A hydraulic ram hangs under a horizontal tube, 120 mm wide with 3 mm walls, and pulls a pile of empty pallets upward. The part between them carries the ram's flange, 110 x 150 mm and 12 mm thick with the longer side along the tube, by four M12 bolts put in from below at 70 x 110 about the ram's axis. The pull tries to tear the ram off the tube with up to 9.4 kN at the relief valve's setting; the ram must be replaceable, and 30 parts are made a year.

Here the bolts are in tension, 2.4 kN each, and a 3 mm tube wall can neither hold an M12 thread nor stay flat under the flange. A thick plate solves both.

It is S235, 120 x 160 x 15. The 120 mm equals the tube's width, so the long welds lie under the tube's side walls, which take the pull directly. The bolt rows are 25 mm in from those edges. Each row bends the plate with 4.7 kN x 25 mm = 118 N m over a section modulus of 5,100 mm³ beside the holes, which is 23 MPa.

With a 12 mm flange, an M12 x 25 bolt engages 13 mm of thread and stops short of the tube's wall. The plate is laser-cut, and its four holes are drilled and tapped afterwards. They are M12 right through, at 70 x 110 about the plate's middle with the 110 along its 160 mm side; a plain plate would give the ram's bolts nothing to hold in. It is welded on before the ram is fitted.

The model, in build123d:

```python
"""Ram pad."""

from collections import defaultdict, namedtuple
from build123d import *

STANDING = (Align.CENTER, Align.CENTER, Align.MIN)
Plate = namedtuple("Plate", "w h t")
ScrewHole = namedtuple("ScrewHole", "at along d depth tapped sunk")
CORNER = 2  # radius of laser-cut corners
RAM_PAD = Plate(w=120, h=160, t=15)


def screw_holes(piece):
    """The clearance and tapped holes of the screw patterns that pass through this piece."""
    for along, d, depth, sunk in sorted({(hole.along, hole.d, hole.depth, hole.sunk) for hole in HOLES[piece]}):
        mouths = sorted(hole.at for hole in HOLES[piece] if (hole.along, hole.d, hole.depth, hole.sunk) == (along, d, depth, sunk))
        with Locations(*[Plane(mouth, z_dir=along).location for mouth in mouths]):
            Cylinder(d / 2, depth, align=STANDING, mode=Mode.SUBTRACT)
            if sunk:
                Cone(sunk / 2, 0, sunk / 2, align=STANDING, mode=Mode.SUBTRACT)


HOLES = defaultdict(set)
# M12 threads for the ram's bolts, right through and drawn at their full diameter
HOLES["Ram pad"] = {ScrewHole((x, y, 0), (0, 0, 1), 12, RAM_PAD.t, True, 0) for x in (-35, 35) for y in (-55, 55)}

with BuildPart() as piece:
    with BuildSketch():
        RectangleRounded(RAM_PAD.w, RAM_PAD.h, CORNER)
    extrude(amount=RAM_PAD.t)
    screw_holes("Ram pad")

result = piece.part
```
